Water enters and leaves a squid-like robot through this part, 0.65 litre each way every 1.7 seconds, and the jet of about 0.8 m/s drives it. It fits the flat rear face of a plate 97 mm across; from that face's centre, with angles from the top, there is a spigot 57.6 mm outside, 50 inside and 2 high, four M3 threaded inserts on a 73 mm circle at 45 degrees and every 90 on, and twelve pockets of 5.4 mm at 34.5 mm radius between 97 and 263 degrees, whose loose trim pins must stay in yet be easy to change. The tail may be knocked sideways with 50 N, the water may be salt, and five are needed a year.

I print it in nylon, dyed black, standing on its flange so that the bore comes out round. The bore is 50 mm, the same as the plate's, so the jet meets no step. Over the last 5 mm it opens to 55, which eases the water's way in on the filling stroke.

A register 58 mm wide and 2.2 deep fits over the spigot and carries the side load, so the screws needn't. The flange is 75 mm across because the pin pockets reach out to 37.2 mm radius. It covers them all, and the pins come free when the nozzle is off. Four small lugs carry the screws on their 73 mm circle without a larger disc.

The outside is 63 mm and the total length 27. A 50 N knock at the lip makes 1,350 N mm, which is about 13 N on each of the two far screws. A 4 mm flange is ample for that.

The part in FreeCAD (millimetres):

```python
"""Nozzle."""

import math
import FreeCAD as App
import Part
from FreeCAD import Vector

M3_CLEAR = 3.4
BORE = 50
PILOT_D, PILOT_H = 58, 2  # the nozzle's register
NOZZLE_D, NOZZLE_L, NOZZLE_FLARE = 63, 27, 2.5
NOZZLE_FLANGE_D, NOZZLE_FLANGE_T = 75, 4
NOZZLE_PCD, NOZZLE_LUG_D, NOZZLE_SCREWS = 73, 9, 4


def polar(r, angle):
    return Vector(r * math.cos(math.radians(angle)), r * math.sin(math.radians(angle)), 0)


def circle_of(pcd, count, start=0):
    return [polar(pcd / 2, start + k * 360 / count) for k in range(count)]


def flange_outline():
    """The flange's rim, with a lug bulging out at each screw."""
    rim, lug, pitch = NOZZLE_FLANGE_D / 2, NOZZLE_LUG_D / 2, NOZZLE_PCD / 2
    # half the angle that a lug takes out of the rim
    half = math.degrees(math.acos((rim**2 + pitch**2 - lug**2) / (2 * rim * pitch)))
    step = 360 / NOZZLE_SCREWS
    edges = []
    for k in range(NOZZLE_SCREWS):
        angle = 45 + k * step
        start, end = polar(rim, angle - half), polar(rim, angle + half)
        following = polar(rim, angle + step - half)
        edges.append(Part.Arc(start, polar(pitch + lug, angle), end).toShape())
        edges.append(Part.Arc(end, polar(rim, angle + step / 2), following).toShape())
    return Part.Wire(edges)


r, bore = NOZZLE_D / 2, BORE / 2

flange = Part.Face(flange_outline()).extrude(Vector(0, 0, -NOZZLE_FLANGE_T))
screws = [
    Part.makeCylinder(M3_CLEAR / 2, NOZZLE_FLANGE_T + 2, p - Vector(0, 0, NOZZLE_FLANGE_T + 1))
    for p in circle_of(NOZZLE_PCD, NOZZLE_SCREWS, 45)
]
flange = flange.cut(screws)

barrel = Part.makeCylinder(r, NOZZLE_L, Vector(0, 0, -NOZZLE_L))
barrel = barrel.makeFillet(1, [e for e in barrel.Edges if e.CenterOfMass.z < -NOZZLE_L + 0.01])
nozzle = flange.fuse(barrel).removeSplitter()

flare_h = 2 * NOZZLE_FLARE
way = [
    Part.makeCylinder(PILOT_D / 2, PILOT_H + 0.2, Vector(0, 0, -PILOT_H - 0.2)),
    Part.makeCylinder(bore, NOZZLE_L - flare_h, Vector(0, 0, flare_h - NOZZLE_L)),
    Part.makeCone(bore + NOZZLE_FLARE, bore, flare_h, Vector(0, 0, -NOZZLE_L)),
]
nozzle = nozzle.cut(way).removeSplitter()

result = nozzle
Part.show(result)
```
